A kart's drive motor stands on a steel plate, almost straight above the axle that it drives by a chain. Packing under the motor's foot sets the chain's slack.

- The foot is 57 × 111 mm, with four M6 threads, 42 mm apart across the kart and 95 mm fore and aft. Screws enter from below, through slots in the 4 mm plate.
- Moving the motor along those slots changes the centre distance by 1.8 mm in all. The packing has to extend this to about 2 mm less and 5 mm more than the first setting.
- It must be changed without lifting the motor out, and with the same screws.
- Eight pieces a year, all for one kart, spares included.

One step of packing has to be smaller than the 1.8 mm that the slots cover, or some chain lengths would fall between two settings. So each shim is 1.5 mm thick.

Eight pieces make four pairs, one shim under each row of screws. One pair starts under the foot and three wait under the plate, between plate and washers. Taking the first out or moving the others up gives −1.5 to +4.5 mm, and the slots do the rest. The clamped stack stays equally thick, so the same screws always fit.

Each shim is 15 mm wide and as long as the foot, 111 mm. Its two 6.6 mm slots, 95 mm apart, are open at one edge: with the screws slack it slides out sideways and the motor stays where it is. Aluminium sheet doesn't rust in the joint, and a laser cuts it without a tool.

CAD program (FreeCAD, mm):

```python
"""Motor shim. Slides out sideways once the motor's screws are slack; the spare ones are kept under the plate."""

import FreeCAD as App
import Part
from FreeCAD import Vector

SIDES = (-1, 1)
CLEAR = {3: 3.4, 4: 4.5, 5: 5.5, 6: 6.6}  # clearance holes, ISO 273
MOTOR_FOOT = (57, 111, 6)
MOTOR_HOLES = (42, 95)
SHIM_T = 1.5
SHIM_W = 15

part = Part.makeBox(SHIM_W, MOTOR_FOOT[1], SHIM_T, Vector(-SHIM_W / 2, -MOTOR_FOOT[1] / 2, 0))
corners = [e for e in part.Edges if abs(e.BoundBox.ZLength - SHIM_T) < 0.01]
part = part.makeFillet(1, corners)

# slots open to the left, round at the screw
r = CLEAR[6] / 2
for side in SIDES:
    y = side * MOTOR_HOLES[1] / 2
    end = Part.Arc(Vector(0, y - r, 0), Vector(r, y, 0), Vector(0, y + r, 0)).toShape()
    sides = Part.makePolygon([
        Vector(0, y + r, 0),
        Vector(-SHIM_W, y + r, 0),
        Vector(-SHIM_W, y - r, 0),
        Vector(0, y - r, 0),
    ])
    slot = Part.Face(Part.Wire([end] + sides.Edges))
    part = part.cut(slot.extrude(Vector(0, 0, SHIM_T)))

result = part
Part.show(result)
```
